This cover closes a micro servo's gears and fixes the servo in an aircraft. In mm, heights from the underside, x from the output axis toward the motor.

Chassis: joint at 13.6, outline 21.8 x 11.0 from x -5.4; rim 0.85 inside, widened to a 9.9 round about the output axis, to 14.1. A 2.4 post at x 14.75, top 15.9, takes a 1.2 screw. The output end has a recess 5.1 wide, 0.62 deep, down to 8.5, with a 2.6 nose catching at 10.1.

Tray: face at 14.9, 1.7 screws at x -7.3 and 18.3.

Output axis: a 9.6 wheel up to 15.65; a 9.23 wheel from 18.1 to 22.1 with a 3.97 journal in a 5.4 recess, floor 20.9. Its 65° tab reaches 23.25 and must stop after 180°, at 0.188 N m.

At x 6.0: a 9.3 wheel up to 17.9, a 4.16 pinion up to 22.2, their 1.0 shaft ending at 23.8.

Horn, turning over the tower: a 5.5 hub from 24.2, arms from 26.7. Label on the roof's slope: 3.2 x 9.7, 0.1 thick.

Yearly need: 200,000.

The 9.6 mm wheel leaves only about 0.45 mm of wall at the output end, so the cover is moulded in PA6, which fills such a section. The pocket for the screw's post leaves 0.4 mm at the other end. Elsewhere the walls are mostly 0.8 mm.

The output's bearing is a collar, 5.2 mm outside and 4.0 mm in the bore, that hangs into the wheel's recess. It gives 3 mm of bearing length without a taller tower. Two lugs beside it, each 25° wide, stop the tab after 180°. A small boss holds the shaft's upper end, with 0.1 mm of room over it.

One end is held by the screw, the other by a strap 5.0 x 0.6 mm that snaps over the nose. Its two legs take an upward pull in plain tension, on 2 x 1.15 x 0.6 = 1.4 mm².

Two ears, 8 mm wide and 1 mm thick, carry the 1.8 mm mounting holes. Past the wheels the roof slopes down to a ledge for the screw.

The model, in build123d:

```python
"""Top case."""

import math
from build123d import *

CASE_L, CASE_W, CASE_H = 21.8, 11.0, 19.8
OUT_X = -5.4  # end face beside the output
END_X = OUT_X + CASE_L  # end face below the slope
CORNER_R, EDGE_R, BLEND_R = 0.8, 0.35, 0.25
DRAFT = 0.6  # degrees, away from the joint with the chassis
SEAM_Z = 13.6
SLOPE_X0, SLOPE_X1, SLOPE_Z = 10.6, 13.5, 17.5
LEDGE_Z = 16.7
PIP_X, PIP_Y, PIP_D, PIP_RING_D, PIP_H = 15.4, 4.6, 0.6, 1.0, 0.15
EAR_L, EAR_W, EAR_T, EAR_R, EAR_Z = 4.0, 8.0, 1.0, 3.0, 14.9
EAR_HOLE_D, EAR_HOLE_PITCH = 1.8, 25.6
TOWER_R, TOWER_Z = 5.3, 23.0
CAP_R0, CAP_R1, CAP_Z = 4.9, 4.0, 24.0
LOBE_R, BOSS_D, BOSS_Z = 2.9, 2.3, 24.5
WALL, INNER_R = 0.8, 0.35
GAP = 0.05  # between case parts that nest
CEILING_Z, CAP_ROOM_R, CAP_ROOM_Z = 22.3, 3.8, 23.4  # inside the tower and its cap
TOP_CATCH_Z = 10.0
STRAP_W, STRAP_T, STRAP_Z, STRAP_EYE_W = 5.0, 0.6, 8.6, 2.7
POST_D = 2.4  # post under the case screw
COLLAR_D, COLLAR_Z = 5.2, 21.0  # the output's upper bearing, which reaches down into the wheel
STAGES = [(0.15, 9, 61), (0.2, 13, 47), (0.3, 10, 30), (0.4, 8, 22)]
FORMS = [(0.4, 1.3, 0.55), (0.25, 1.35, 0.5), (0.25, 1.3, 0.5), (0.15, 1.2, 0.54)]
WHEEL_ZS = [(13.75, 14.55), (14.75, 15.65), (15.9, 17.9), (18.1, 22.1)]  # each stage's wheel, from and to
CENTRES = [module * (pinion + wheel) / 2 for module, pinion, wheel in STAGES]
COUNTER_X = CENTRES[3]
TIP_GAP, FACE_GAP = 0.15, 0.3  # room round and over a wheel
FLOOR_GAP = 0.1
LEAD_IN = 0.15
MOUTH = 0.3
COUNTER_D, COUNTER_L, COUNTER_Z = 1.0, 12.0, 11.8  # hardened dowel, captive between two blind holes
BEARING_D = 4.0
TAB_ARC = 65
LUG_ARC = 25
TRAVEL = 180  # between the stops
CASE_SCREW = (1.2, 0.35, 3.0, 2.0, 0.55)
SCREW_X, SCREW_Z, SCREW_SEAT_D, SCALLOP_D = 14.75, 16.5, 2.2, 2.9
FILM = 0.1
TOP_LABEL_L = 3.2
TOP_LABEL_W = 9.7
LABEL_MARGIN = 0.1
UP = (Align.CENTER, Align.CENTER, Align.MIN)
DOWN = (Align.CENTER, Align.CENTER, Align.MAX)
MID_X = (OUT_X + END_X) / 2
SLOPE = math.degrees(math.atan2(CASE_H - SLOPE_Z, SLOPE_X1 - SLOPE_X0))
SLOPE_PLANE = Plane(((SLOPE_X0 + SLOPE_X1) / 2, 0, (CASE_H + SLOPE_Z) / 2)).rotated((0, SLOPE, 0))


def drawn_in(z):
    """How far the draft has taken the walls in at height z."""
    return abs(z - SEAM_Z) * math.tan(math.radians(DRAFT))


def plan(z, wall=0.0, draft=0.0, x0=OUT_X, x1=END_X):
    """The case's outline at height z, set in by a wall and by the draft so far."""
    with BuildSketch(Plane.XY.offset(z)) as outline:
        with Locations(((x0 + x1) / 2, 0)):
            RectangleRounded(x1 - x0 - 2 * (wall + draft), CASE_W - 2 * (wall + draft), (INNER_R if wall else CORNER_R) - draft)
    return outline.sketch


def side_view(*corners, y=0.0):
    """A polygon of (x, z) corners, standing at y."""
    with BuildSketch(Plane.XZ.offset(-y)) as outline:
        Polygon(*corners, align=None)
    return outline.sketch


def span(x0, x1, y, width, z0, z1):
    """A block from x0 to x1 and z0 to z1, centred on y."""
    return Solid.make_box(abs(x1 - x0), width, abs(z1 - z0), Plane((min(x0, x1), y - width / 2, min(z0, z1))))


def polar(r, degrees):
    return r * math.cos(math.radians(degrees)), r * math.sin(math.radians(degrees))


def cove(x, z, out):
    """Side view of the blend between a wall at x, which faces along out, and a floor at z; it sinks a little into both."""
    with BuildSketch(Plane.XZ) as outline:
        with Locations((x, z)):
            Rectangle(2 * BLEND_R, 2 * BLEND_R)
        with Locations((x + out * BLEND_R, z + BLEND_R)):
            Circle(BLEND_R + 0.01, mode=Mode.SUBTRACT)
    return outline.sketch


def sector(r0, r1, middle, arc, z):
    """Part of a ring about the output axis."""
    a, b = middle - arc / 2, middle + arc / 2
    with BuildSketch(Plane.XY.offset(z)) as outline:
        with BuildLine():
            ThreePointArc(polar(r0, a), polar(r0, middle), polar(r0, b))
            Line(polar(r0, b), polar(r1, b))
            ThreePointArc(polar(r1, b), polar(r1, middle), polar(r1, a))
            Line(polar(r1, a), polar(r0, a))
        make_face()
    return outline.sketch


def ears(z):
    with BuildSketch(Plane.XY.offset(z)) as outline:
        with Locations((MID_X, 0)):
            RectangleRounded(CASE_L + 2 * EAR_L, EAR_W, EAR_R)
    return outline.sketch


def lobe(r, z):
    """The small lobe of the tower, round the last pinion."""
    with BuildSketch(Plane.XY.offset(z)) as outline:
        with Locations((COUNTER_X / 2, 0)):
            SlotCenterToCenter(COUNTER_X, 2 * r)
    return outline.sketch


def tip_r(stage, pinion):
    which = 1 if pinion else 2
    return STAGES[stage][0] * (STAGES[stage][which] / 2 + FORMS[stage][which])


def mouth(d, x, z, way, size=LEAD_IN):
    """The lead-in of a bore of diameter d that opens at height z toward way (1 up, -1 down)."""
    return Solid.make_cone(d / 2 + size, d / 2 - size, 2 * size, Plane((x, 0, z), z_dir=(0, 0, -way)))


def top_room():
    """The hollow of the top case."""
    room_r = tip_r(3, False) + TIP_GAP
    inner = WALL * math.tan(math.radians(SLOPE / 2))
    with BuildPart() as room:
        extrude(plan(SEAM_Z, WALL), CASE_H - SEAM_Z, taper=DRAFT)
        extrude(side_view((OUT_X, SEAM_Z), (END_X, SEAM_Z), (END_X, LEDGE_Z - WALL), (SLOPE_X1 - WALL + 0.1, LEDGE_Z - WALL), (SLOPE_X1 - WALL, SLOPE_Z - inner - 0.1),
                          (SLOPE_X0 - inner, CASE_H - WALL), (OUT_X, CASE_H - WALL)), CASE_W, both=True, mode=Mode.INTERSECT)
        # Scallops for the wheels, and for the post
        for x, stage in ((0, 1), (COUNTER_X, 2)):
            top = WHEEL_ZS[stage][1] + FACE_GAP
            with BuildSketch(Plane.XY.offset(top)):
                with Locations((x, 0)):
                    Circle(tip_r(stage, False) + TIP_GAP)
            extrude(amount=SEAM_Z - top, taper=-DRAFT)
        with Locations((SCREW_X, 0, SEAM_Z)):
            Cylinder(POST_D / 2 + GAP, LEDGE_Z - WALL - SEAM_Z, align=UP)
        # Tower, with the bearing collar hanging in it
        with BuildSketch(Plane.XZ):
            Polygon((0, SEAM_Z + 1), (room_r + 0.08, SEAM_Z + 1), (room_r, CEILING_Z), (CAP_ROOM_R, CAP_ROOM_Z), (COLLAR_D / 2, CAP_ROOM_Z),
                    (COLLAR_D / 2 - 0.03, COLLAR_Z), (0, COLLAR_Z), align=None)
        revolve(axis=Axis.Z)
        with BuildPart():
            extrude(lobe(tip_r(3, True) + TIP_GAP, CEILING_Z), SEAM_Z + 1 - CEILING_Z, taper=-DRAFT)
            add(span(-TOWER_R, COUNTER_X / 2, 0, CASE_W, SEAM_Z, CEILING_Z), mode=Mode.SUBTRACT)
        # Two lugs stop the output gear's tab
        for side in (-1, 1):
            extrude(sector(COLLAR_D / 2 - 0.2, TOWER_R, side * (180 - (TRAVEL + TAB_ARC + LUG_ARC) / 2), LUG_ARC, CEILING_Z), CAP_Z - CEILING_Z, mode=Mode.SUBTRACT)
    return room.part


def strap():
    """The top case's latch at the output end: flush with the end face, and scalloped to pass the 9.6 wheel as the case goes on."""
    inner = OUT_X + STRAP_T
    with BuildPart() as latch:
        extrude(side_view((OUT_X, SEAM_Z), (inner, SEAM_Z), (inner, STRAP_Z + MOUTH), (inner - MOUTH, STRAP_Z), (OUT_X + drawn_in(STRAP_Z), STRAP_Z)), STRAP_W / 2, both=True)
        add(span(OUT_X, inner, 0, STRAP_EYE_W, TOP_CATCH_Z, SEAM_Z), mode=Mode.SUBTRACT)
        Cylinder(tip_r(1, False) + TIP_GAP, TOP_CATCH_Z, align=UP, mode=Mode.SUBTRACT)
    return latch.part


with BuildPart() as hood:
    extrude(plan(EAR_Z), CASE_H - EAR_Z, taper=DRAFT)
    extrude(side_view((SLOPE_X0, CASE_H), (SLOPE_X1, SLOPE_Z), (SLOPE_X1 + 0.15, EAR_Z), (END_X + 1, EAR_Z), (END_X + 1, CASE_H)),
            CASE_W, both=True, mode=Mode.SUBTRACT)
    fillet([e for e in hood.edges() if e.center().Z > EAR_Z + 0.1 and (e.center().X > 0 or e.center().Z > CASE_H - 0.1)
            and not (abs(e.center().X - SLOPE_X0) < 0.01 or abs(e.center().X - SLOPE_X1) < 0.01)], EDGE_R)
with BuildPart() as tower:
    foot = CASE_H - WALL
    with BuildSketch(Plane.XY.offset(foot)):
        Circle(TOWER_R)
    extrude(amount=TOWER_Z - foot, taper=DRAFT)
    extrude(lobe(LOBE_R, foot), TOWER_Z - foot, taper=DRAFT)
    fillet(tower.edges().group_by(Axis.Z)[-1], 0.25)
    with Locations((0, 0, TOWER_Z)):
        Cone(CAP_R0, CAP_R1, CAP_Z - TOWER_Z, align=UP)
    with Locations((COUNTER_X, 0, TOWER_Z - 0.1)):
        Cone(BOSS_D / 2, BOSS_D / 2 - 0.03, BOSS_Z - TOWER_Z + 0.1, align=UP)
    fillet(tower.edges().group_by(Axis.Z)[-1], 0.25)
    fillet(tower.edges().filter_by_position(Axis.Z, CAP_Z - 0.01, CAP_Z + 0.01), 0.6)
with BuildPart() as skirt:
    # The blend round the tower and its lobe runs out at the roof's edges
    sweep(cove(COUNTER_X + LOBE_R - 0.01, CASE_H, 1), lobe(LOBE_R, CASE_H).wire())
    revolve(cove(TOWER_R - 0.01, CASE_H, 1), Axis.Z)
    extrude(plan(foot, draft=EDGE_R + GAP, x1=SLOPE_X0), TOWER_Z - foot, mode=Mode.INTERSECT)
with BuildPart() as flange:
    extrude(ears(EAR_Z), EAR_T, taper=2)
    fillet(flange.edges().group_by(Axis.Z)[-1], 0.2)
with BuildPart() as top:
    extrude(plan(SEAM_Z), EAR_Z - SEAM_Z)
    extrude(plan(EAR_Z), LEDGE_Z - EAR_Z, taper=DRAFT)
    fillet(top.edges().group_by(Axis.Z)[-1], 0.25)
    add([hood.part, tower.part, flange.part])
    add(skirt.part)
    # Blends at the ears' roots and at the back of the ledge
    for x, out in ((OUT_X + drawn_in(SEAM_Z + EAR_T), -1), (END_X - drawn_in(SEAM_Z + EAR_T), 1)):
        extrude(cove(x, EAR_Z + EAR_T, out), EAR_W / 2 - BLEND_R, both=True)
    extrude(cove(SLOPE_X1 + 0.04, LEDGE_Z, 1), CASE_W / 2 - EDGE_R - GAP, both=True)
    add(top_room(), mode=Mode.SUBTRACT)
    # Mounting holes
    with Locations(*((MID_X + side * EAR_HOLE_PITCH / 2, 0, EAR_Z) for side in (-1, 1))):
        Cylinder(EAR_HOLE_D / 2, EAR_T, align=UP, mode=Mode.SUBTRACT)
    # Output bearing and the countershaft's socket
    with Locations((0, 0, COLLAR_Z)):
        Cylinder(BEARING_D / 2, CAP_Z - COLLAR_Z, align=UP, mode=Mode.SUBTRACT)
    with Locations((COUNTER_X, 0, COUNTER_Z + COUNTER_L + FLOOR_GAP)):
        Cylinder(COUNTER_D / 2 + 0.01, 3, align=DOWN, mode=Mode.SUBTRACT)
    add([mouth(BEARING_D, 0, COLLAR_Z, -1), mouth(COUNTER_D, COUNTER_X, CEILING_Z, -1)], mode=Mode.SUBTRACT)
    # Seat of the case screw, and the scallop for its driver
    with Locations((SCREW_X, 0, LEDGE_Z)):
        Cylinder(SCALLOP_D / 2, 2, align=UP, mode=Mode.SUBTRACT)
    with Locations((SCREW_X, 0, SCREW_Z)):
        Cylinder(SCREW_SEAT_D / 2, 2, align=UP, mode=Mode.SUBTRACT)
        Cylinder(CASE_SCREW[0] / 2 + 0.05, 1, align=DOWN, mode=Mode.SUBTRACT)
    # Ringed pips at the ledge's corners
    with Locations((PIP_X, -PIP_Y, LEDGE_Z), (PIP_X, PIP_Y, LEDGE_Z)):
        Cone(PIP_RING_D / 2 - 0.08, PIP_RING_D / 2, PIP_H, align=DOWN, mode=Mode.SUBTRACT)
        Cone(PIP_D / 2 + 0.04, PIP_D / 2 - 0.04, PIP_H, align=DOWN)
    # Recess of the top label
    with BuildSketch(SLOPE_PLANE.offset(-FILM)):
        Rectangle(TOP_LABEL_L + 2 * LABEL_MARGIN, TOP_LABEL_W + 2 * LABEL_MARGIN)
    extrude(amount=2 * FILM, mode=Mode.SUBTRACT)
    add(strap())

result = top.part
```
